Robot elbow body with four motors. Datum: elbow axis, centre plane; x forward, y left, z up.

- Reducer, from the right: seat y −96, 132 mm spigot 30 deep, sixteen M6 on 150 mm.
- Its motor, from the left: seat y −45, 80 mm pilot, four M6 on 108 mm; 92 square, 160 long. Cover: y 110, six M5 on 164 mm.
- Front plate at x 138: M8 at y/z −70/205, 85/192, 95/129, 85/34, 0/25, −70/36; 6 mm pins at −46/216 and 46/27.
- Three motors on that plate, 60 square, back to x −39, at 46/115, −44/145, 38/181; they come out rearward.
- Rear cover at x −62: M5 at −73/209, 82/199, 91/95, −73/90.
- Cable sockets facing forward at x 130: M32×1.5 at 50/−66, M25×1.5 at 4/−68.
- End-stop dampers strike 114 mm from the axis, at 18.5° and 56.5° above forward, y −106.
- Lower arm, on the right: inner face at y −121, out to 139 mm from the axis.

Peak torque 1,000 N m. Oil at the reducer, hosing outside. 500 a year.

Four motors, an oil room and sockets in one light body call for a cored A356 sand casting. The core has three prints, and they are openings the job needs anyway: left side, front and rear. The rear opening lets the three small motors slide out.

A bulkhead between reducer and elbow motor carries both. Their seats are bored in one set-up, so that the motor's gear runs true in the reducer. The reducer's bore has an O-ring recess at its mouth to keep the oil in.

General walls are 8 mm. Round the elbow motor the barrel is about 14 mm, so that it feeds the left cover's flange as the metal freezes. Screw bosses grow inward from the walls. The stop is a cast lug beside the reducer; the motor's peak alone presses it with 1,000 / 0.114 = 8.8 kN. The sockets sit in a chin below the front opening. Filler and drain ports, and a few spare threads for user equipment, complete it.

Four screw holes are deeper than the wall. Without more metal behind them they would break through into the motors' room, and hosing could creep in along their threads: the left cover's at x/z 0/82 and 71/41, outside its O-ring, drilled 15 mm deep in 11 mm of metal, and the two user threads at z 190, drilled 18 mm deep in 11 to 12 mm. So each ends in a boss on the inside: 16 mm across and reaching to y 90 behind the cover's two, 18 mm across and reaching to y −67 behind the user's two. That leaves at least 3.7 mm of metal beyond the drill's point.

CAD program (build123d, mm):

```python
"""Elbow housing."""

import math
from collections import namedtuple
from functools import cache
from build123d import *

LOWER_L = 900  # axis 2 to axis 3
RANGE = {1: (-180, 180), 2: (-95, 155), 3: (-180, 75), 4: (-400, 400), 5: (-120, 120), 6: (-400, 400)}
PITCH = {3: 0.5, 4: 0.7, 5: 0.8, 6: 1, 8: 1.25, 10: 1.5, 12: 1.75, 16: 2}
CORD, GLAND_DEEP, GLAND_WIDE = 2, 1.55, 2.7  # O-rings: squeezed 22%
LEAD = 0.5  # lead-in chamfer
LUG_DRAFT = 2
CENTRE = ((0, 0),)
Cut = namedtuple("Cut", "kind side level d depth at over size turn on", defaults=(0, CENTRE, 0, None, 0, Location()))


def polar(radius, angle, about=(0, 0)):
    return (about[0] + radius * math.cos(math.radians(angle)), about[1] + radius * math.sin(math.radians(angle)))


def circle_of(pcd, angles, about=(0, 0)):
    """Points on a pitch circle: at the angles given, or so many evenly, half a step off the first axis."""
    if isinstance(angles, int):
        angles = [(k + 0.5) * 360 / angles for k in range(angles)]
    return tuple(polar(pcd / 2, a, about) for a in angles)


def grid(firsts, seconds):
    return tuple((a, b) for a in firsts for b in seconds)


def spot(side, level, at=(0, 0), turn=0):
    """A place whose z looks toward `side`, at `level` on that axis and `at` on the two others."""
    k = "xyz".index(side[1])
    normal = [0, 0, 0]
    normal[k] = int(side[0] + "1")
    return Plane((*at[:k], level, *at[k:]), x_dir=(1, 0, 0) if k else (0, 1, 0), z_dir=tuple(normal)).location * Rot(0, 0, turn)


def drawn_in(corners, inset):
    """The corners of a convex, anticlockwise outline, `inset` further in."""
    points = [Vector(*c[:2]) for c in corners]
    inward = [Vector(a.Y - b.Y, b.X - a.X).normalized() for a, b in zip(points, points[1:] + points[:1])]
    return [p + (m + n) * (inset / (1 + m.dot(n))) for p, m, n in zip(points, inward[-1:] + inward, inward)]


def outline(corners, inset=0, radius=0):
    """A face through corners (u, v) or (u, v, radius)."""
    points = drawn_in(corners, inset) if inset else [Vector(*c[:2]) for c in corners]
    bends = []
    for a, b, c, corner in zip(points[-1:] + points, points, points[1:] + points[:1], corners):
        r, u, v = corner[2] if len(corner) > 2 else radius, (a - b).normalized(), (c - b).normalized()
        half = math.radians(u.get_angle(v)) / 2
        bends.append([b + u * (r / math.tan(half)), b + (u + v).normalized() * (r / math.sin(half) - r), b + v * (r / math.tan(half))] if r else [b])
    edges = []
    for bend, following in zip(bends, bends[1:] + bends[:1]):
        edges += [Edge.make_three_point_arc(*bend)] if len(bend) > 1 else []
        edges.append(Edge.make_line(bend[-1], following[0]))
    return Face(Wire(edges))


def spun(profile):
    """The solid that a profile of (diameter, z) or (diameter, z, radius) sweeps about z."""
    return Solid.revolve(Plane.XZ * outline([(p[0] / 2, *p[1:]) for p in profile]), 360, Axis.Z)


def turn(profile, place=Location(), mode=Mode.ADD):
    add(place * spun(profile), mode=mode)


def ring(bore, outside, z0, z1):
    return [(bore, z0), (outside, z0), (outside, z1), (bore, z1)]


def tap_drill(cut):
    """Diameter and depth of the hole under a thread."""
    pitch = cut.size or PITCH[cut.d]
    return round(cut.d - pitch + 0.01, 1), cut.depth + 2.5 * pitch


def removed(cut):
    """What one feature takes away, with its level at z = 0."""
    d, top, floor = cut.d, cut.over, -cut.depth
    if cut.kind in ("flat", "slot"):
        with BuildSketch(Plane.XY.offset(floor), mode=Mode.PRIVATE) as plan:
            Rectangle(d, cut.size) if cut.kind == "flat" else SlotOverall(cut.size, d, rotation=90)
        return Solid.extrude(plan.sketch.face(), (0, 0, top - floor))
    if cut.kind == "tap":
        core, deep = tap_drill(cut)
        return spun([(0, top), (d, top), (d, floor), (core, floor), (core, -deep), (0, -deep - 0.3 * core)])
    if cut.kind == "face" and cut.size:
        return spun(ring(cut.size, d, floor, top))
    if cut.kind == "bore":
        return spun([(0, 0), (d + 2 * LEAD, 0), (d, -LEAD), (d, floor), (0, floor)])
    return spun([(0, top), (d, top), (d, floor), (0, floor - 0.3 * d * (cut.kind in ("drill", "ream")))])


def where(cut, at):
    return cut.on * spot(cut.side, cut.level, at, cut.turn)


def machine(cuts):
    """Takes the features out of the piece that is being built: faces and seats first, then the holes."""
    for holes in (False, True):
        tools = [(cut, removed(cut)) for cut in cuts if (cut.kind in ("drill", "ream", "tap")) == holes]
        if tools:
            add([where(cut, at) * tool for cut, tool in tools for at in cut.at], mode=Mode.SUBTRACT)


def gland(side, level, bore, at=CENTRE, wide=CORD):
    """The recess for an O-ring of that bore; without a pilot inside it, the ring lies against the wall."""
    return Cut("pocket", side, level, bore + 2 * wide, GLAND_DEEP, at)


def sealed_bore(side, level, d, depth, at=CENTRE):
    """A pilot bore with an O-ring in its mouth."""
    return [gland(side, level, d, at, GLAND_WIDE), Cut("bore", side, level - int(side[0] + "1") * GLAND_DEEP, d, depth - GLAND_DEEP, at)]


def oil_ports(ports):
    """For each (side, level, place, depth): seat and thread of a DIN 908 M10x1 plug, and the drilling to the oil."""
    return [cut for side, level, at, depth in ports
            for cut in (Cut("pocket", side, level, 18, 0, [at], 12), Cut("drill", side, level, 9, depth, [at]), Cut("tap", side, level, 10, 10, [at], size=1))]


def zero_mark(side, level, *at, turn=0, length=16):
    """A notch that lines up with one on the next link when the axis is at zero; the turn counters are set there."""
    return Cut("slot", side, level, 4, 1.5, at, 4, length, turn)


def boss(side, level, d, height, at, draft=5, mode=Mode.ADD):
    """Cast cones, d across at `level`, that widen over `height` into the wall behind them."""
    cone = spun([(0, 0), (d, 0, 1.5), (d + 2 * height * math.tan(math.radians(draft)), -height), (0, -height)])
    add([spot(side, level, a) * cone for a in at], mode=mode)


def facets(side, rows, mode=Mode.ADD):
    """A creased body through rows (level, face)."""
    add(Solid.make_loft([(spot(side, level) * face).outer_wire() for level, face in rows], ruled=True), mode=mode)


def lug(side, corners, level, root, tip, radius=3, mode=Mode.ADD):
    """A cast block that has these corners at `level`, and narrows from its root to its tip."""
    slope = math.copysign(math.tan(math.radians(LUG_DRAFT)), tip - root)
    facets(side, [(end, outline(corners, slope * (end - level), radius)) for end in (root, tip)], mode)


Reducer = namedtuple("Reducer", "outside flange body front back output face holes screw taps tap dowel bore")
REDUCER_3 = Reducer(166, 14, 132, 27, 30, 112, 32, circle_of(150, 16), 6, circle_of(92, [*range(-12, 55, 22), *range(126, 193, 22)]), 8, (0, 46), 34)
Plug = namedtuple("Plug", "thread ring high out outlet reach")
M12_PLUG = Plug(12, 15, 21, 13, 13, 28)
Motor = namedtuple("Motor", "side length pilot holes screw shaft reach key journal end_screw head plug sockets")
MOTOR_M = Motor(92, 160, 80, circle_of(108, 4), 6, 19, 45, 6, 20, 6, 0, M12_PLUG, (20, 112))
MOTOR_BEHIND = 51  # from a reducer's seat to that of the motor on its axis
STOP_PIN_AT = (195, 0)
STOP_PIN_D = 30
LEVER_AT = (-330, 0)
LEVER_W = 32
LEVER_SWING = 15
STOP_1 = 180 - LEVER_SWING + math.degrees(math.asin((-LEVER_AT[0] * math.sin(math.radians(LEVER_SWING)) - (LEVER_W + STOP_PIN_D) / 2) / STOP_PIN_AT[0]))
Dog = namedtuple("Dog", "damper stud y top seats waist")
OVERRUN = 1
DAMPER_H = 15
ELBOW_STOP_R, ELBOW_STOP_ANGLE = 114, 32.5  # where the dampers strike: mm from the elbow axis, degrees from the lower arm's middle line
DOGS = {2: Dog(30, 8, -70, -55, (((-75, 106), 180), ((41, 140), 0)), ((-26, 116), (-30, 148))),
        3: Dog(25, 6, -106, -92, tuple((polar(-DAMPER_H, heading, polar(ELBOW_STOP_R, sign * ELBOW_STOP_ANGLE - 90, (0, LOWER_L))), heading)
                                       for sign, heading in ((-1, 180 - ELBOW_STOP_ANGLE), (1, ELBOW_STOP_ANGLE))), ((0, 772), (0, 802)))}
STOP_ANGLES = {1: (-STOP_1, STOP_1), **{k: (RANGE[k][0] - OVERRUN, RANGE[k][1] + OVERRUN) for k in DOGS}}
SEAT_3 = -96
ELBOW_RELIEF = -121  # the lower arm's inner face, which the stop lug swings past
HOUSE_REAR = -62
HOUSE_FRONT = 138
HOUSE_PARTING, HOUSE_LEFT, HOUSE_WALL, HOUSE_CORNER, REAR_LIP = -62, 110, 8, 10, 9
MOTOR_3_SEAT = SEAT_3 + MOTOR_BEHIND
HOUSE_SCREWS = ((-70, 205), (85, 192), (95, 129), (85, 34), (0, 25), (-70, 36))
HOUSE_DOWELS = ((-46, 216), (46, 27))
REAR_SCREWS = ((-73, 209), (82, 199), (91, 95), (-73, 90))
SIDE_SCREWS, SIDE_RING = circle_of(164, 6), 150
USER_HOLES, USER_SEAT = grid((-40, 112), (190,)), -91
CHIN_FRONT, CHIN_HOLE, CHIN_SEAT = 130, (108, -10), -81
Socket = namedtuple("Socket", "at thread body")
TRUNK_SOCKETS = (Socket((50, -66), 32, 36), Socket((4, -68), 25, 27))
ELBOW_PORTS = [("-z", -89, (-12, -64), 28), ("-x", -89, (-64, 12), 28)]  # drain and filler
ELBOW_LUG = (STOP_ANGLES[3][1] - 90 + ELBOW_STOP_ANGLE, STOP_ANGLES[3][0] + 270 - ELBOW_STOP_ANGLE)  # its two faces, round axis 3


def house_corners(y0, y1, z0, z1):
    ridge = HOUSE_PARTING - 4
    return [(y0, z0 + 20), (ridge, z0), (y1 - 22, z0 + 4), (y1, z0 + 26), (y1, z1 - 42), (y1 - 36, z1 - 5), (ridge, z1), (y0, z1 - 22)]


def house_section(y0, y1, z0, z1, inset=0):
    return outline(house_corners(y0, y1, z0, z1), inset, HOUSE_CORNER)


REAR_SECTION, MID_SECTION, FRONT_SECTION = (-86, 104, 68, 232), (-88, 108, 10, 237), (-88, 108, 12, 228)
CHIN = [(20, -80), (70, -112), (CHIN_FRONT + 5, -102), (CHIN_FRONT + 5, 50), (20, 50)]


@cache
def elbow_housing_skin():
    with BuildPart() as skin:
        facets("+x", [(HOUSE_REAR, house_section(*REAR_SECTION)), (20, house_section(*MID_SECTION)), (HOUSE_FRONT, house_section(*FRONT_SECTION))])
        turn([(0, SEAT_3 - 2), (172, SEAT_3 - 2), (180, -80, 8), (186, HOUSE_PARTING), (178, HOUSE_LEFT + 2), (0, HOUSE_LEFT + 2)], spot("+y", 0))
        facets("-y", [(-74, outline(CHIN, 12, 8)), (HOUSE_PARTING, outline(CHIN, 0, 14)), (78, outline(CHIN, 3.5, 14)), (88, outline(CHIN, 14, 8))])
        low, high = ELBOW_LUG  # the dampers strike it at both ends of the travel
        lug("-y", [polar(96, low), polar(134, low), polar(134, high), polar(96, high)], DOGS[3].y, -70, ELBOW_RELIEF + 3, 4)
        lug("-y", [polar(106, low + 9), polar(140, low + 6), polar(140, high - 6), polar(106, high - 9)], DOGS[3].y, ELBOW_RELIEF, -92, 9, Mode.SUBTRACT)
        lug("-y", [(18, 186), (58, 186), (58, 227), (18, 227)], 104, 60, 104, 5)  # pad on the left shoulder
        boss("-y", USER_SEAT, 16, 8, USER_HOLES, 15)
        boss("-y", CHIN_SEAT, 22, 10, [CHIN_HOLE], 15)
    return skin.part


@cache
def elbow_housing_room():
    with BuildPart() as room:
        facets("+x", [(HOUSE_REAR - 8, house_section(*REAR_SECTION, REAR_LIP)), (HOUSE_REAR + 5, house_section(*REAR_SECTION, REAR_LIP)),
                      (HOUSE_REAR + 8, house_section(-86, 104, 66, 232, 7)), (20, house_section(*MID_SECTION, HOUSE_WALL)),
                      (HOUSE_FRONT + 8, house_section(*FRONT_SECTION, HOUSE_WALL))])
        facets("-y", [(y, outline(CHIN, 12, 8)) for y in (-52, 74)])
        turn(ring(0, 176, -100, MOTOR_3_SEAT + 2), spot("+y", 0), Mode.SUBTRACT)  # the bulkhead between reducer and motor
        # round the motor the wall is thick enough to feed the side cover's flange as it freezes
        turn([(0, MOTOR_3_SEAT + 2), (156, MOTOR_3_SEAT + 2), (152, 84), (146, 90), (146, HOUSE_LEFT + 6), (0, HOUSE_LEFT + 6)], spot("+y", 0))
        for side, level, points, d, length in (("+x", HOUSE_FRONT, HOUSE_SCREWS + HOUSE_DOWELS, 20, 30), ("-x", HOUSE_REAR, REAR_SCREWS, 16, 20)):
            lump = spun([(0, 10), (d, 10), (d, -length, d / 2 - 2), (0, -length)])
            add([spot(side, level, at) * lump for at in points], mode=Mode.SUBTRACT)
        # bosses inside, behind the threads that are deeper than the wall: two of the side cover's, and the user's
        boss("-y", HOUSE_LEFT - 20, 16, 12, SIDE_SCREWS[:2], LUG_DRAFT, Mode.SUBTRACT)
        boss("+y", USER_SEAT + 24, 18, 15, USER_HOLES, LUG_DRAFT, Mode.SUBTRACT)
        turn([(0, SEAT_3 - 6), (127, SEAT_3 - 6), (124, SEAT_3 + 31), (0, SEAT_3 + 31)], spot("+y", 0))
    return room.part


ELBOW_HOUSING_CUTS = [
    Cut("face", "-y", SEAT_3, 178, over=4),
    *sealed_bore("-y", SEAT_3, REDUCER_3.body, 34),
    Cut("bore", "-y", SEAT_3 + 34, MOTOR_M.pilot, 20),
    Cut("tap", "-y", SEAT_3, 6, 14, REDUCER_3.holes),
    Cut("tap", "-y", USER_SEAT, 8, 15, USER_HOLES),  # for the user's equipment; plugged until then
    Cut("tap", "-y", CHIN_SEAT, 8, 15, [CHIN_HOLE]),
    Cut("slot", "-y", MID_SECTION[0], 4, 1, grid((28,), (110, 120)), 2, 14, 90),
    Cut("face", "+y", HOUSE_LEFT, 186, over=4),
    Cut("face", "+y", MOTOR_3_SEAT, 128, over=4),
    Cut("tap", "+y", MOTOR_3_SEAT, 6, 10, MOTOR_M.holes),
    gland("+y", HOUSE_LEFT, SIDE_RING),
    Cut("tap", "+y", HOUSE_LEFT, 5, 13, SIDE_SCREWS),
    Cut("flat", "+x", HOUSE_FRONT, 204, at=[(10, 120)], over=8, size=224),
    Cut("tap", "+x", HOUSE_FRONT, 8, 19, HOUSE_SCREWS),
    Cut("ream", "+x", HOUSE_FRONT, 6, 11, HOUSE_DOWELS),
    *[cut for at, thread, body in TRUNK_SOCKETS for cut in (Cut("pocket", "+x", CHIN_FRONT, body + 10, 0, [at], 6), Cut("pocket", "+x", CHIN_FRONT, thread - 1.5, 11, [at]),
                                                            Cut("tap", "+x", CHIN_FRONT, thread, 11, [at], size=1.5))],
    Cut("flat", "-x", HOUSE_REAR, 200, at=[(9, 152)], over=10, size=168),
    Cut("tap", "-x", HOUSE_REAR, 5, 12, REAR_SCREWS),
    *oil_ports(ELBOW_PORTS),
    zero_mark("-z", -87, (0, SEAT_3 + 5)),
]
skin = elbow_housing_skin()
room = elbow_housing_room()
cuts = ELBOW_HOUSING_CUTS

with BuildPart() as piece:
    add(skin)
    add(room, mode=Mode.SUBTRACT)
    machine(cuts)

result = piece.part
```
